- Closes the side of a drone's hub where the battery leads enter; 100 a year.
- Datum: the middle of the wall's inner face; x along the wall, z up.
- The hub's floor and top lie 62 mm apart, half each side of the datum. The seams are bedded in sealant.
- Corner blocks behind both ends have M4 threads at x ±78, z ±12.
- The arms' seats slant past both ends at 45°. They leave 92.2 mm from the middle at the inner face, and 1 mm less for each mm outward.
- Four 11 mm leads pass at x ±12.5 and ±37.5, z 0, in grommets made for a 16 mm hole.
- Two 5 mm data cables pass at x ±25, z 22, in grommets made for a 10 mm hole. All the grommets grip a 3 mm panel.
- Rain and hose water must stay out.

Sealing decides this wall. The grommets only seal in a 3 mm panel, so it is a flat 3 mm plate of 7075-T6, laser-cut with all its holes in one setting. Tumbling takes off the burr that would cut the rubber, and anodising follows.

The plate is 61.6 mm high in a 62 mm gap, which leaves 0.2 mm at each long edge for sealant. It is 178 mm long. At its outer face the slanting seats leave 89.2 mm from the middle, so each end clears by about 0.2 mm.

The four lead holes leave 9 mm of metal between them. The data holes sit above the gaps between the leads, 12 mm from the nearest lead hole and 3.8 mm from the top edge. Four 4.5 mm holes take the M4 screws.

CAD program (OpenSCAD, mm):

```openscad
// Hub lead wall, drawn flat: x runs along it, y is the brief's z (up), and z runs outward from the inner face.

$fn = 96;

CLEAR_M4 = 4.5;
PLATE_T = 3;
HUB_H = 62;
WALL_HALF = 89;
WALL_SCREWS = [for (side = [-1, 1], z = [-12, 12]) [side * 78, z]];  // M4
GROMMET_HOLE = 16;
LEAD_X = [-37.5, -12.5, 12.5, 37.5];  // plus, minus, minus, plus
SMALL_HOLE = 10;
DATA_LEADS = [for (side = [-1, 1]) [side * 25, 22]];  // from the packs

module rounded_rectangle(size, r) {
    offset(r) square([size.x - 2 * r, size.y - 2 * r], center = true);
}

module round_holes(d, points) {
    for (p = points) translate(p) circle(d = d);
}

module hub_wall() {
    linear_extrude(PLATE_T)
        difference() {
            rounded_rectangle([2 * WALL_HALF, HUB_H - 0.4], 1.5);
            round_holes(CLEAR_M4, WALL_SCREWS);
            round_holes(GROMMET_HOLE, [for (x = LEAD_X) [x, 0]]);
            round_holes(SMALL_HOLE, DATA_LEADS);
        }
}

hub_wall();
```
